Close the back of a switchgear cabinet that stands in a kitchen and is hosed down. The panel comes off for service.

Datum: the middle of the frame's lower end, seen from inside the cabinet.

- The frame is 380 wide, with uprights 40 wide at both edges. M5 screws go into them at 170 to each side, at heights of 108, 498, 888 and 1,009.
- The topmost pair also holds the lid, whose rim hangs down outside the panel from 1,022.5 to 1,000.
- Rails 50 high join the uprights, at heights of 0 to 50, 600 to 650 and 950 to 1,000.
- A sponge strip round the whole opening, from the lowest rail to the highest, 10 wide and 1.5 thick, presses outward on the panel. The screws' nuts stand 1 proud of the frame, so the panel should squeeze the strip to 1.
- The mains cable enters through an M20 gland, 60 to the left at a height of 98.

There is no other load. We build 80 a year.

This is a cover that has to seal, so it stays flat and has no vents. I cut it by laser from 1.5 mm stainless 304. It spans the whole frame, 380 wide, and is 1,019 high. Its top edge thus ends 3.5 mm below the lid's underside, behind the rim, and water running off the lid falls outside the joint.

Eight 5.5 holes take the M5 screws at the uprights' positions. The upper two line up with the lid's rim, so one screw clamps rim and panel together. With these eight alone, the largest distance between screws up the side would be 390 mm, and that is too far. Squeezed by a third, soft sponge presses with some 0.03 N/mm², or 0.3 N per mm of its length. Even if half the panel's width resists, 190 x 1.5 with I = 53 mm⁴, a steady push of that size would bow the sheet by 0.3 x 390⁴ / (384 x 200,000 x 53) = 1.7 mm. The strip has only 0.5 mm of squeeze to give back and slackens as the sheet yields, so the two would settle at a bow of 1.7 x 0.5 / (1.7 + 0.5) = 0.4 mm. That would leave 0.1 mm of squeeze midway between screws, and neither the sheet nor a welded frame is as flat as that. Along the top and the bottom there would be no screw for 340 mm either, and hose water would get in.

So the panel has eight more 5.5 holes: at 170 to each side at heights of 303 and 693, and at 80 to each side at heights of 25 and 975. All of them lie outside the strip. I ask the frame's designer for an M5 nut behind each, 1 proud like the others: four in the uprights, and two each in the lowest and the highest rail. With 195 mm between screws, and only 100 mm of width resisting, the bow is 0.2 mm at most, and the strip keeps at least 0.3 mm of its squeeze.

The gland's hole is 20.4, which lets the M20 thread through and leaves the gland's nut to clamp the sheet. The corners are rounded to 3 mm, because fitters handle the bare panel.

The model, in FreeCAD:

```python
"""Back panel, seen from inside the cabinet. Heights are from the floor: the frame's lower end is at BASE_Z."""

import FreeCAD as App
import Part
from FreeCAD import Vector

THIN = 1.5
CLEAR = {5: 5.5, 6: 6.6, 8: 9, 10: 11, 12: 13.5, 16: 17.5}  # ISO 273 medium
COVER_M = 5  # all covers take M5 button heads
BASE_Z = 72
CABINET_X = 720
CABINET_W = 380
CABINET_TOP = 1096
POST = 40
POST_X = (CABINET_W - POST) / 2
PANEL_SCREW_Z = (180, 570, 960)
BETWEEN_Z = (375, 765)  # halfway between those, so that the sheet doesn't bow off its sponge strip
RAIL_SCREW_X, RAIL_SCREW_Z = 80, (97, 1047)  # on the lowest and the highest rail, outside the strip
LID_SCREW_Z = CABINET_TOP - 15
GLAND_AT = (660, 170)


def hole(x, y, radius):
    return Part.makeCylinder(radius, THIN + 2, Vector(x, y, -THIN - 1))


panel = Part.makeBox(CABINET_W, CABINET_TOP - 5 - BASE_Z, THIN, Vector(-CABINET_W / 2, BASE_Z, -THIN))
panel = panel.makeFillet(3, [e for e in panel.Edges if e.BoundBox.ZLength > THIN / 2])

screws = [(side * POST_X, z) for side in (-1, 1) for z in (*PANEL_SCREW_Z, *BETWEEN_Z, LID_SCREW_Z)]
screws += [(side * RAIL_SCREW_X, z) for side in (-1, 1) for z in RAIL_SCREW_Z]
holes = [hole(x, z, CLEAR[COVER_M] / 2) for x, z in screws]
holes.append(hole(GLAND_AT[0] - CABINET_X, GLAND_AT[1], 10.2))  # gland M20

result = panel.cut(holes)
Part.show(result)
```
